Users bolt their grippers to this last turning piece of a robot arm, which needs an ISO 9409-1-31.5-4-M5 face, carries 3 kg centred up to 50 mm away and passes on 10 N m from the gear behind it. Going inward from the tool face, the fixed nose ends at 4 mm and surrounds the piece with a 40.4 mm bore down to 11 mm, with a 40 mm O-ring at 7.5 to 9.5 mm, and with a 37 mm bore from 11 to 13 mm; a bearing's inner ring, 25 mm in bore and 30.1 mm outside, lies from 13 to 21 mm. A clamped spacer beds at 20 mm with an 11.1 mm bore, and the gear's boss, with an 11 mm bore, follows from 24 to 27 mm; six M4 screws on a 17 mm circle come through both and reach 6.5 mm past the bed. It is wiped clean and handled bare, and 200 are made a year.

The face is bare, rubs on a seal and sees many tool changes. A coating would wear there, so the piece is stainless 304, turned from bar, with threads and pin hole milled afterwards.

The 40 mm boss runs under the O-ring and stands 4 mm out of the nose. Its face has the standard's 20 mm recess, 6 mm deep, four M5 threads on 31.5 mm, and a 5 mm pin hole. The M5 holes stop 1.1 mm short of the boss's back, so dirt can't pass through them into the bearing. They must be milled flat at the bottom, as drawn: the point of a 4.2 mm drill of 118° is 1.3 mm long and would break through.

Behind it, a 30 mm shoulder bears on the inner ring alone. The 24.99 mm journal is 7 mm long in the 8 mm ring, which lets the spacer reach the ring's end face. A 10.98 mm pilot then centres the gear's boss.

The six M4 threads are 8 mm deep, and their drilled holes end 3.9 mm under the recess.

The model, in build123d:

```python
"""Tool flange. Z points out of the tool face, which lies at Z = 160 (HAND); the brief's depths run inward from there."""

import math
from build123d import *

def polar(r, angle, centre=(0, 0)):
    return centre[0] + r * math.cos(math.radians(angle)), centre[1] + r * math.sin(math.radians(angle))


def ring(d, count, start=0):
    return [polar(d / 2, start + 360 * k / count) for k in range(count)]


HAND = 160
SCREW = {2.5: (0.45, 2.9, 5, 4.5, 2), 3: (0.5, 3.4, 6, 5.5, 2.5), 4: (0.7, 4.5, 7.5, 7, 3), 5: (0.8, 5.5, 10, 8.5, 4), 6: (1, 6.6, 11, 10, 5), 8: (1.25, 9, 15, 13, 6)}
DOWEL_D = 6
FIT = 0.02
CUP_DEPTH = 18.5
CUP_BORE = 11
CUP_BOSS_PCD = 17
CUP_SCREWS = 6
CUP_BOSS_M = 4
J6_SEAT = 117.5
J6_BEARING = (25, 41, 8)
J6_BEARING_Z = 139
SPACER_HUB = 1
TOOL_D, TOOL_RECESS, TOOL_DEPTH, TOOL_PCD = 40, 20, 6, 31.5  # ISO 9409-1-31.5-4-M5
J6_SHOULDER = J6_BEARING_Z + J6_BEARING[2]
J6_BOSS, J6_HUB = J6_SEAT + CUP_DEPTH, J6_BEARING_Z + SPACER_HUB
TOOL_FLANGE = [(0, J6_BOSS - 2.5), (CUP_BORE - FIT, J6_BOSS - 2.5), (CUP_BORE - FIT, J6_HUB), (J6_BEARING[0] - FIT / 2, J6_HUB), (J6_BEARING[0] - FIT / 2, J6_SHOULDER), (30, J6_SHOULDER),
               (30, J6_SHOULDER + 2.5), (TOOL_D, J6_SHOULDER + 2.5), (TOOL_D, HAND), (0, HAND)]


def discs(points, d):
    with BuildSketch() as sketch:
        with Locations(*[p[:2] for p in points]):
            Circle(d / 2)
    return sketch.sketch


def figure(points):
    with BuildSketch() as sketch:
        Polygon(*points, align=None)
    return sketch.sketch


def slab(sketch, z0, z1, mode=Mode.ADD, on=Plane.XY):
    extrude(on.offset(z0) * sketch, amount=z1 - z0, dir=on.z_dir, mode=mode)


def pocket(sketch, z0, z1, on=Plane.XY):
    slab(sketch, z0, z1, Mode.SUBTRACT, on)


def drill(points, z0, z1, d, on=Plane.XY):
    pocket(discs(points, d), z0, z1, on)


def tap(points, z0, z1, m, run_out=3, on=Plane.XY):
    """Threads from z0 to z1; the tap drill goes on for run_out pitches."""
    drill(points, z0, z1, m, on)
    if run_out:
        drill(points, z1, z1 + math.copysign(run_out * SCREW[m][0], z1 - z0), round(m - SCREW[m][0] + 0.001, 1 + (m < 3)), on)


def ream(points, z0, z1, d=DOWEL_D, on=Plane.XY):
    drill(points, z0, z1, d, on)
    drill(points, z1, z1 + math.copysign(0.8, z1 - z0), round(d) - 0.2, on)


def broken(section, edge=0.4):
    """A turned section as (radius, z), with a chamfer on each square outer corner."""
    corners, out = [Vector(d / 2, z) for d, z in section], []
    for a, p, b in zip(corners[-1:] + corners, corners, corners[1:] + corners[:1]):
        size = min(edge, 0.4 * (p - a).length, 0.4 * (b - p).length)
        square = p.X and (p - a).normalized().cross((b - p).normalized()).Z > 0.99
        out += [p + (a - p).normalized() * size, p + (b - p).normalized() * size] if square else [p]
    return [(p.X, p.Y) for p in out]


def spin(points, mode=Mode.ADD, place=Location()):
    revolve(place * (Plane.XZ * figure(points)), Axis.Z.located(place), mode=mode)


def turned(section, edge=0.4):
    spin(broken(section, edge))


def bore(d, mouth, floor, at=(0, 0), lead=0.5, on=Plane.XY):
    """A round seat with a lead-in at its mouth."""
    way = math.copysign(lead, floor - mouth)
    spin([(0, mouth), (d / 2 + lead, mouth), (d / 2, mouth + way), (d / 2, floor), (0, floor)], Mode.SUBTRACT, on.location * Pos(*at[:2]))


with BuildPart() as flange:
    turned(TOOL_FLANGE)
    bore(TOOL_RECESS, HAND, HAND - TOOL_DEPTH)
    tap(ring(TOOL_PCD, 4, 45), HAND, HAND - 8, 5, 1.75)
    ream([(TOOL_PCD / 2, 0)], HAND, HAND - 7, 5)
    tap(ring(CUP_BOSS_PCD, CUP_SCREWS), J6_HUB, J6_HUB + 8, CUP_BOSS_M)

result = flange.part
```
